- The grip of a small lever on a dividing head. One lever locks the spindle, another works an indexing pin.
- Datum: the lever's pivot axis.
- Boss: an 8 mm blind hole that starts 1 mm short of the pivot axis and comes out through the boss's surface 10.3 mm beyond it. The hole leans 15° outward from square to the pivot. Nothing else holds the handle.
- Room: the end must stay within 52 mm of the pivot axis, as it swings past the boss of the other lever.
- Load: a hand pulls with 100 N, 40 mm from the pivot axis, many times a day. Hands may be wet with coolant or oil.
- Two a head, so 1,200 a year.

This is a plain round part needed 1,200 times a year, so it is turned from free-cutting bar in one chucking and parted off.

The shank is 8.03 mm across, a press fit in the 8 mm hole, so it needs no thread or pin. It is 10.5 mm long and chamfered to start straight. A short flare to 9.5 mm follows, just outside the boss.

The pull acts 40 / cos 15° = 41.4 mm along the handle, 31 mm outside the boss. There the shank bends to 100 × 31 / 50.8 = 61 MPa, which this steel carries easily.

From the flare the grip widens steadily to 12 mm at its end, so wet fingers don't slide off. The whole handle is 50 mm long. Leaning 15°, its end is at most 50 mm from the pivot axis and passes the other boss. The outer edge has a 1 mm chamfer for the hand.

CAD program (build123d, mm):

```python
"""Lever handle."""

from build123d import *

HANDLE_PRESS = 8.03
HANDLE_D = 12
HANDLE_L = 50


def turned(*corners, mode=Mode.ADD):
    """Revolves a half section about z. A corner is (diameter, z), or (diameter, z, chamfer)."""
    with BuildSketch(Plane.XZ) as section:
        Polygon(*[(d / 2, z) for d, z, *_ in corners], align=None)
        for d, z, size in (corner for corner in corners if len(corner) == 3):
            chamfer(section.vertices().sort_by_distance((d / 2, z))[0], size)
    return revolve(section.sketch, Axis.Z, mode=mode)


with BuildPart() as handle:
    turned((0, 0), (HANDLE_PRESS, 0, 0.5), (HANDLE_PRESS, 10.5), (9.5, 11.5), (HANDLE_D, HANDLE_L, 1), (0, HANDLE_L))

result = handle.part
```
